This is a mower's front axle beam. It rocks on a lengthwise shaft and meets posts with up to 400 N rearward, 137 mm off centre. Datum: shaft axis at the beam's rear pad; positions are forward, sideways, height in mm.

The 18 mm shaft enters 23 mm; its flange takes four 3.5 mm screws on a 31 mm circle. A bellows grips the pad at 38.6 mm diameter. Caster swivels stand at 5, ±137, each in flanged bushes: 14 mm outside from height −37 up, 12 mm from −9 down. Between them a lift spring, 11.6 mm outside, pushes up against a step at −17. Two 4 mm charging studs stand at 33, ±25, nuts seated at −61.5; from each, its 4 mm wire runs forward under the chin, with its axis at −68. Two upright 13 mm coils stand at 31, ±61, feet at −47.5. A gasketed cover meets the rim at +20; its posts stand at +10, with 3.5 mm screws at 20.5, ±43 and 9, ±100. A 54 x 32 mm rubber pad is glued on the nose. Hosed and rained on; 4,000 a year.

With this many seats in one piece, and 4,000 a year to pay for the mould, I injection-mould an open trough in PBT-GF30. It is stiff and hardly swells with water. Body walls are 4.5 mm; the chin for the charging studs and the two coil pots are 3 mm.

The worst load is 400 N x 137 mm = 55 Nm, twisting the shaft sideways in the beam. Flange screws alone should not carry that, so a bulkhead, 3.5 mm thick at the shaft's height, holds the shaft's front end, 20.5 mm ahead of the pad. It sees about 2.7 kN, or 43 MPa on its bore, which I want tested.

Each swivel gets a tall socket with a reamed seat at either end, so its bushes span 28 mm. The cover's screws come up through tunnels from below, leaving the top plain. A lip inside the rim locates the cover and carries its gasket. Water that still gets in leaves by drains in the chin, under the coils and behind the bulkhead. The coils stand on ribs 6 mm long; at 14 mm these would reach the pots' walls and dam water 1.5 mm deep, up to the coils' feet. The strip of floor behind the bulkhead would otherwise empty only through a 0.3 mm slit between each inner screw column and the rear wall, where the mould's core would also be too thin to last. So a web 8 mm wide fills each slit, and the strip has a 4 mm drain of its own at 16, 0. With the webs the plastic is up to 9 mm thick there, so the rear wall may show sink marks, but they face the mower's body.

The model, in build123d:

```python
"""Beam. The nose points to -x and z runs up; the brief's datum lies at (-386, 0, 134)."""

import functools
import math
from build123d import *

SHELL = 4.5
THIN = 3
DRAFT = 1
PILOT = {4.2: 3.4, 3.5: 2.8, 2.9: 2.35}  # mouths of the cored holes for thread-forming screws
REAMED_TIGHT = 0.08  # how far the swivel bushes' seats are reamed under size
CLEAR = {2.9: 3.2, 3: 3.4, 3.5: 3.9, 4: 4.5, 4.2: 4.6, 5: 5.5}
BEAM_PLAN = [(-453, 0, 200), (-449, 37, 8), (-438, 49, 8), (-429, 103, 250), (-410, 159, 9), (-361, 159, 9), (-377, 82, 60), (-393, 46, 30)]
BEAM_Z = 97
SEAM_Z = 154
BEAM_DRAFT = 2
LIP_H = 3
LIP_INSET = 1.6
BEAM_GASKET, GASKET_SQUEEZE = (3, 2), 0.6  # width and thickness
GASKET_Z = SEAM_Z + LIP_H - BEAM_GASKET[1] + GASKET_SQUEEZE
CHIN = [(68, -432, -412, 32), (72, -436, -409.5, 34), (88, -437, -408, 34.5)]  # z, front, rear, half width
NOSE_SLOPE = 28
POT_AT, POT_D, POT_Z = (-417, 61), 21, 82
COIL_Z = POT_Z + THIN + 1.5
POT_DRAIN_D = 3
CONTACT_D, CONTACT_Y, CONTACT_X = 4, 25, (-439.5, -419)
CONTACT_BOSS_D, CONTACT_SEAT_Z = 8, CHIN[0][0] + THIN + 1.5  # a boss keeps the nut off the thread's end
DRAIN_X = -422
STRIP_DRAIN_X = -402  # in the strip of floor between bulkhead and rear wall
DRAIN_D = 4
BEAM_SCREWS, BEAM_JOINT_Z = [(-406.5, 43), (-395, 100)], 144
PIVOT_Z = 134
SHAFT_D = 18
BEAM_PAD_X, BEAM_PAD_R, BEAM_PAD_PCD = -386, 19.5, 31
SHAFT_PILOT = 23
BULKHEAD_X = -406.5
SWIVEL_X = -391
CASTER_Y = 137
SWIVELS = [(SWIVEL_X, -CASTER_Y), (SWIVEL_X, CASTER_Y)]
SOCKET_Z, SOCKET_D, SPRING_SEAT_Z = 125, 20.5, 117
SLEEVE_D = (12, 10)
SWIVEL_SEAT_L = 6.3


def tan(degrees):
    return math.tan(math.radians(degrees))


def both(points):
    """The points and their mirror images on the other side."""
    return [*points, *((x, -y, *rest) for x, y, *rest in reversed(points) if y)]


def circle_of(pcd, count=4, start=45):
    return [(pcd / 2 * math.cos(a), pcd / 2 * math.sin(a)) for a in (math.radians(start + k * 360 / count) for k in range(count))]


def drawn_in(corners, inset):
    """The corners (x, y, radius) of an outline that lies inset inside the given one."""
    points = [Vector(x, y) for x, y, _ in corners]
    hand = math.copysign(1, sum(a.cross(b).Z for a, b in zip(points, points[1:] + points[:1])))
    inner = []
    for k, (point, corner) in enumerate(zip(points, corners)):
        u, v = (point - points[k - 1]).normalized(), (points[(k + 1) % len(points)] - point).normalized()
        apex = point + Vector(-u.Y - v.Y, u.X + v.X) * (hand * inset / (1 + u.dot(v)))
        inner.append((apex.X, apex.Y, max(corner[2] - math.copysign(1, u.cross(v).Z * hand) * inset, 0.8)))
    return inner


def rounded(corners, inset=0.0):
    """A sketch through corners (x, y, radius), drawn in by inset."""
    points = [Vector(x, y) for x, y, _ in corners]
    arcs = []
    for k, (x, y, radius) in enumerate(drawn_in(corners, inset)):
        u, v = (points[k] - points[k - 1]).normalized(), (points[(k + 1) % len(points)] - points[k]).normalized()
        apex, turn = Vector(x, y), math.atan2(u.cross(v).Z, u.dot(v))
        leg = radius * math.tan(abs(turn) / 2)
        arcs.append((apex - u * leg, apex + (v - u).normalized() * radius * (1 / math.cos(turn / 2) - 1), apex + v * leg))
    edges = [edge for arc, after in zip(arcs, arcs[1:] + arcs[:1]) for edge in (Edge.make_three_point_arc(*arc), Edge.make_line(arc[2], after[0]))]
    face = Face(Wire(edges))
    return face if face.normal_at().Z > 0 else -face


def plan(half, inset=0.0):
    return rounded(both(half), inset)


def mirror_y(shape):
    return shape.mirror(Plane.XZ)


def paired(*shapes):
    return [*shapes, *map(mirror_y, shapes)]


def spread(places, *shapes):
    """A copy of each shape at each place."""
    return [(place if isinstance(place, Location) else Pos(place)) * shape for place in places for shape in shapes]


def at(z, sketch):
    return Pos(0, 0, z) * sketch


def lofted(*sketches, ruled=True):
    return Solid.make_loft([sketch.outer_wire() for sketch in sketches], ruled)


def section(points, plane=Plane.XZ):
    """A sketch through points, upright unless another plane is named; a third number rounds its corner."""
    face = Face(Wire.make_polygon([Vector(*point[:2]) for point in points]))
    for x, y, radius in (point for point in points if len(point) == 3):
        face = face.fillet_2d(radius, [face.vertices().sort_by_distance((x, y, 0))[0]])
    return plane * face


def peg(d, z0, z1, draft=0.0):
    """A round boss or core pin, d across at z0, that narrows toward z1."""
    base = Plane((0, 0, z0), z_dir=(0, 0, z1 - z0))
    length = abs(z1 - z0)
    return Solid.make_cone(d / 2, d / 2 - length * tan(draft), length, base) if draft else Solid.make_cylinder(d / 2, length, base)


def pilot(screw, mouth, floor):
    return peg(PILOT[screw], mouth, floor, 0.6)


def reamed_seat(d, mouth, floor, stock=0.0):
    """A seat with its lead-in and the drill's cone; with stock, the cored hole that it is drilled from."""
    r, way = (d - REAMED_TIGHT) / 2, math.copysign(1, floor - mouth)
    cored = r - stock - abs(floor - mouth) * tan(DRAFT) * bool(stock)
    return Solid.revolve(section([(0, mouth - way), (r + 0.4, mouth - way), (r + 0.4, mouth), (r - stock, mouth + way * (0.4 + stock)), (cored, floor - way * stock),
                                  (0, floor + way * (cored * tan(31) - stock))]), 360, Axis.Z)


def rib(a, b, z0, z1, thick=2.2, draft=0.7):
    """A rib from a to b, rooted at z0."""
    way, less = Vector(*b) - Vector(*a), 2 * abs(z1 - z0) * tan(draft)
    place = Pos((Vector(*a) + Vector(*b)) / 2) * Rot(0, 0, math.degrees(math.atan2(way.Y, way.X)))
    return lofted(at(z0, place * Face.make_rect(way.length, thick)), at(z1, place * Face.make_rect(way.length - less, thick - less)))


BEAM_PAD = Pos(BEAM_PAD_X, 0, PIVOT_Z) * Rot(0, 90, 0)


@functools.cache
def beam_form(inset=0.0):
    """Chin and pots are thinner than the body."""
    lean, top, body = tan(BEAM_DRAFT), SEAM_Z + (LIP_H + 1) * bool(inset), inset * SHELL / THIN
    brow_z, brow_x, rear, half = CHIN[-1]
    throat = (brow_z + 30, brow_x - 30 * tan(NOSE_SLOPE), rear + 2, half + 1)
    rows = [at(z + inset * rise, plan([(front, wide, 5), (back, wide, 8)], inset)) for (z, front, back, wide), rise in zip([*CHIN, throat], (1, 0.4, 0.25, 0))]
    pot = peg(POT_D - 2 * inset, BEAM_Z + body + 1, POT_Z + inset, BEAM_DRAFT)
    with BuildPart() as form:
        loft([at(BEAM_Z + body, plan(BEAM_PLAN, body + (SEAM_Z - BEAM_Z - body) * lean)), at(top, plan(BEAM_PLAN, body + (SEAM_Z - top) * lean))], ruled=True)
        with Locations(*both([POT_AT])):
            add(pot.fillet(THIN + 0.8 - inset, pot.faces().sort_by(Axis.Z)[0].edges()))
        slope = Plane((brow_x + 1.13 * body + 0.3, 0, brow_z), z_dir=(1, 0, tan(NOSE_SLOPE)))
        split(bisect_by=slope)
        add(lofted(*rows) & lofted(at(CHIN[0][0] - 1, plan(BEAM_PLAN, body + 3.3)), at(SEAM_Z, plan(BEAM_PLAN, body + 0.3))))
    return form.part


def side_pad(radius, pcd, screw, length):
    """A round seat with four screw bosses; its face lies at z = 0 and it stands on a wall at -length."""
    with BuildPart() as pad:
        add(peg(2 * radius + 2 * length * tan(DRAFT), -length, 0, DRAFT))
        with PolarLocations(pcd / 2, 4, 45):
            add(peg(2 * screw + 2 * length * tan(DRAFT), -length, 0, DRAFT))
    return pad.part


def shaft_bore():
    return peg(SHAFT_D + 0.1, 1, -SHAFT_PILOT - 1)


def pad_relief(inner, outer, pcd, screw, depth):
    """Pockets that keep a pad's walls even between its screw bosses."""
    with BuildPart() as pockets:
        revolve(section([(inner, 1), (outer, 1), (outer - depth * tan(DRAFT), -depth), (inner + depth * tan(DRAFT), -depth)]), Axis.Z)
        with PolarLocations(pcd / 2, 4, 45):
            add(peg(2 * screw + 0.6, -depth - 1, 2, DRAFT), mode=Mode.SUBTRACT)
    return pockets.part


stock = 0.0

root, chin, contacts = BEAM_Z + THIN - 1, CHIN[0][0], both([(CONTACT_X[1], CONTACT_Y)])
sockets = spread(SWIVELS, peg(SOCKET_D, root, SOCKET_Z, 0.7))
bulkhead = rib((BULKHEAD_X, -38), (BULKHEAD_X, 38), BEAM_Z + SHELL - 1, PIVOT_Z + SHAFT_D / 2 + 4.5, 4.2, 0.6)  # holds the shaft's end, so that the flange screws don't carry the moment alone
coil_ribs = spread(both([POT_AT]), *(rib((x, -3), (x, 3), POT_Z + THIN - 1, COIL_Z, 1.8) for x in (-3.5, 3.5)))  # short, so that water passes their ends to the drain
columns = spread(both(BEAM_SCREWS), peg(14, root, BEAM_JOINT_Z, 0.7))
column_x, column_y = BEAM_SCREWS[0]
column_webs = paired(rib((column_x, column_y), (column_x + 10.5, column_y), BEAM_Z + SHELL - 1, BEAM_JOINT_Z - 1, 8))  # fill the slits between the inner columns and the rear wall, which are too thin for the mould's core
cheeks = paired(*(rib((CONTACT_X[1] - 12, CONTACT_Y + side * 3), (CONTACT_X[1] - 5, CONTACT_Y + side * 3), chin + 1, chin - 2.5, 1.8) for side in (1, -1)))
nut_seats = spread(contacts, peg(CONTACT_BOSS_D, CONTACT_SEAT_Z, chin + THIN - 0.2, -DRAFT))
lower, upper = SLEEVE_D
bush_seats = spread(SWIVELS, reamed_seat(lower + 2, BEAM_Z, BEAM_Z + SWIVEL_SEAT_L, stock), peg(lower + 0.8, BEAM_Z, SPRING_SEAT_Z, 0.6), peg(upper + 0.4, SPRING_SEAT_Z, SOCKET_Z),
                    reamed_seat(upper + 2, SOCKET_Z, SOCKET_Z - SWIVEL_SEAT_L, stock))
tunnels = spread(both(BEAM_SCREWS), peg(8.8, BEAM_Z - 1, BEAM_JOINT_Z - THIN, 0.6), peg(CLEAR[3.5], BEAM_JOINT_Z - THIN - 1, BEAM_JOINT_Z + 1))
contact_holes = spread(contacts, peg(CONTACT_D + 0.2, chin - 1, CONTACT_SEAT_Z + 1), peg(9.6, chin - 0.2, chin + 2.6, 45))
drains = [Pos(DRAIN_X, 0) * peg(DRAIN_D, chin - 1, chin + THIN + 1), Pos(STRIP_DRAIN_X, 0) * peg(DRAIN_D, BEAM_Z - 1, BEAM_Z + SHELL + 1), *spread(both([POT_AT]), peg(POT_DRAIN_D, POT_Z - 1, COIL_Z))]
shaft_seat = spread([BEAM_PAD], shaft_bore(), peg(SHAFT_D + 2, 0.2, -0.9, 45), pad_relief(SHAFT_D / 2 + 3, BEAM_PAD_R - 2.8, BEAM_PAD_PCD, 3.5, 6), *spread(circle_of(BEAM_PAD_PCD), pilot(3.5, 1, -9)))
with BuildPart() as beam:
    add([beam_form(), BEAM_PAD * side_pad(BEAM_PAD_R - 0.2, BEAM_PAD_PCD, 3.5, 9.5)])
    loft([at(SEAM_Z - 1, plan(BEAM_PLAN, LIP_INSET)), at(GASKET_Z, plan(BEAM_PLAN, LIP_INSET + 0.05))], ruled=True)  # the lip that locates the cover and carries its gasket
    add(beam_form(THIN), mode=Mode.SUBTRACT)
    add(sockets + columns + column_webs + cheeks + nut_seats + coil_ribs + [bulkhead])
    add(bush_seats + tunnels + contact_holes + shaft_seat + drains, mode=Mode.SUBTRACT)

result = beam.part
```
